Needed: the upper skin of an aircraft's right wing, 200 a year, for outdoor use up to 40 °C. The agreed surface is the top of a 12% thick, slightly cambered section, 156 mm long at the root, 28 mm from the centreline, and rounded off to a tip at 800 mm; the skin is glued to a lower skin at the edges, to a centre piece that reaches 40 mm out, to ribs no more than 120 mm apart, to webs that run along the span between them, and to a strip that joins both skins just ahead of the aileron, while a separate spar takes the bending from 50 N of lift. An aileron lies from 357 to 733 mm out, its hinge line 362 mm behind the aircraft's nose at the inner end and 372.5 at the outer, and a servo is reached under a cover of 42 x 55 mm, centred 323 mm aft and 388 mm out.

With the bending in the spar, the skin has to hold its shape between the ribs and webs and, closed by the lower skin and by the strip ahead of the aileron, resist twist. Lift spread over half the wing is about 480 Pa, so thickness is a matter of handling and weight. I choose 0.8 mm; every further 0.1 mm would add some 9 g a skin.

The surface is shallow, about 13 mm deep, and opens downward all round. That suits vacuum forming, and ASA stands the sun. One simple tool serves the whole run.

A router then cuts the edges and two openings. The aileron's notch runs from 356 to 734 mm, for a 1 mm gap at each end, and stops 0.6 mm ahead of the hinge line. Its inner corners have a 1.1 mm radius, so that no crack starts there. The servo's opening is 43 x 56 mm, 0.5 mm clear of its cover all round. At the root the skin laps the centre piece by 12 mm, which gives the glue some width.

CAD program (CadQuery, mm):

```python
"""Right top skin."""

import math
import cadquery as cq

SADDLE_W = 56
WING = dict(half=800, le=(240.5, 0.02, 123, 3.5), te=(397, 0.007, -21, 4.7), thick=0.12, camber=0.02, land={1: 1.8, -1: 4})  # section NACA 2412
SKIN, EDGE = 0.8, 0.4
WING_ROOT = SADDLE_W / 2
AILERON_IN, AILERON_OUT = (362, 357, 4.6), (372.5, 733, 1.8)  # the hinge line
AILERON_END = 1
HINGE_GAP = 1.2
COVER_AT = (-40, 29.5)
COVER = (43, 56)
COVER_R = 3
AILERON_LINE = cq.Vector(AILERON_OUT) - cq.Vector(AILERON_IN)
AILERON_ACROSS = AILERON_LINE.cross(cq.Vector(0, 0, 1))
AILERON_HINGE = cq.Plane(AILERON_IN, AILERON_ACROSS, AILERON_ACROSS.cross(AILERON_LINE))  # u aft, v along the hinge


STEPS = [1 - math.cos(math.pi * k / 24) for k in range(12)] + [1]


def chord(foil, y):
    return [root + sweep * y + fall * (1 - math.sqrt(1 - (y / (foil["half"] + 1)) ** full)) for root, sweep, fall, full in (foil["le"], foil["te"])]


def height(foil, y, x, side):
    """A NACA four-digit section above (side 1) or below (side -1) its chord."""
    le, te = chord(foil, y)
    u = min(max((x - le) / (te - le), 0), 1)
    half = 5 * foil["thick"] * (0.2969 * math.sqrt(u) - 0.126 * u - 0.3516 * u**2 + 0.2843 * u**3 - 0.1036 * u**4)
    arch = foil["camber"] * (1 - ((u - 0.4) / (0.4 if u < 0.4 else 0.6)) ** 2)
    return (te - le) * (half + side * arch) + EDGE * math.sqrt(u)


def curve(points, y):
    return cq.Edge.makeSpline([cq.Vector(x, y, z) for x, z in points], parameters=list(range(len(points))))


def contour(foil, y, side, inset=0):
    """One side of the section at y; with inset, the line that far under it, from chord to chord."""
    le, te = chord(foil, y)
    if not inset:
        return curve([(x, side * height(foil, y, x, side)) for x in (le + (te - le) * u for u in STEPS)], y)
    nose = le + inset * math.hypot(1, min(le - chord(foil, y - 1)[0], 2))
    land = next(x for x in (te - k / 20 for k in range(10, 1000)) if height(foil, y, x, side) > inset)
    rise = [height(foil, y, le + (land - le) * u, side) for u in STEPS[:-1]] + [0]
    return curve([(nose + (land - nose) * u, side * max(h - inset, (max(rise) - inset) * math.sqrt(u) * (1 - u) * 1.5)) for u, h in zip(STEPS, rise)], y)


def stations(foil, y0, y1, count=20):
    a, b = (math.asin(y / (foil["half"] + 1)) for y in (y0, y1))
    return [(foil["half"] + 1) * math.sin(a + (b - a) * k / count) for k in range(count + 1)]


def surface(foil, y0, side, inset=0):
    wires = []
    for y in stations(foil, y0, foil["half"] - (foil["land"][side] if inset else 0)):
        edges = [contour(foil, y, side, inset)]
        if not inset:
            end = edges[0].endPoint()
            edges.append(cq.Edge.makeLine(end, cq.Vector(end.x, y, 0)))
        wires.append(cq.Wire.assembleEdges(edges))
    lofted = [f for f in cq.Solid.makeLoft(wires).Faces() if f.geomType() != "PLANE"]
    return [*lofted, cq.Face.makeFromWires(wires[-1].close())]


def capped(faces, y0):
    """Closes lofted faces with a flat on the chord plane and one at the root."""
    edges = [e for f in faces for e in f.Edges()]
    level = [e for e in edges if max(abs(p.z) for p in (e.startPoint(), e.positionAt(0.5), e.endPoint())) < 1e-4]
    root = [e for e in edges if max(abs(p.y - y0) for p in (e.startPoint(), e.endPoint())) < 1e-4]
    ends = sorted((p for e in level for p in (e.startPoint(), e.endPoint()) if abs(p.y - y0) < 1e-4), key=lambda p: p.x)
    lands = [cq.Edge.makeLine(a, b) for a, b in zip(ends[::2], ends[1::2])]
    flats = [cq.Face.makeFromWires(cq.Wire.combine(rim + lands, 1e-4)[0]) for rim in (level, root)]
    return cq.Solid.makeSolid(cq.Shell.makeShell([*faces, *flats]))


def skin_blank(foil, y0, side):
    return capped(surface(foil, y0, side) + surface(foil, y0, side, SKIN), y0)


def aileron_x(y):
    return AILERON_IN[0] + (y - AILERON_IN[1]) * AILERON_LINE.x / AILERON_LINE.y


NOTCH_Y = (AILERON_IN[1] - AILERON_END, AILERON_OUT[1] + AILERON_END)


def aileron_notch():
    points = [(aileron_x(y) - HINGE_GAP / 2, y) for y in NOTCH_Y[::-1]] + [(WING["te"][0] + 20, y) for y in NOTCH_Y]
    return (
        cq.Workplane("XY", origin=(0, 0, -60))
        .polyline(points)
        .close()
        .extrude(120)
        .edges("|Z")
        .filter(lambda e: e.Center().x < WING["te"][0])
        .fillet(1.1)
    )


def cover_opening():
    spot = AILERON_HINGE.toWorldCoords(COVER_AT)
    return (
        cq.Workplane("XY")
        .box(*COVER, 120)
        .edges("|Z")
        .fillet(COVER_R)
        .rotate((0, 0, 0), (0, 0, 1), -math.degrees(math.atan2(AILERON_LINE.x, AILERON_LINE.y)))
        .translate((spot.x, spot.y, 0))
    )


def make_right_top_skin():
    return cq.Workplane(obj=skin_blank(WING, WING_ROOT, 1)).cut(aileron_notch()).cut(cover_opening())


result = make_right_top_skin()
```
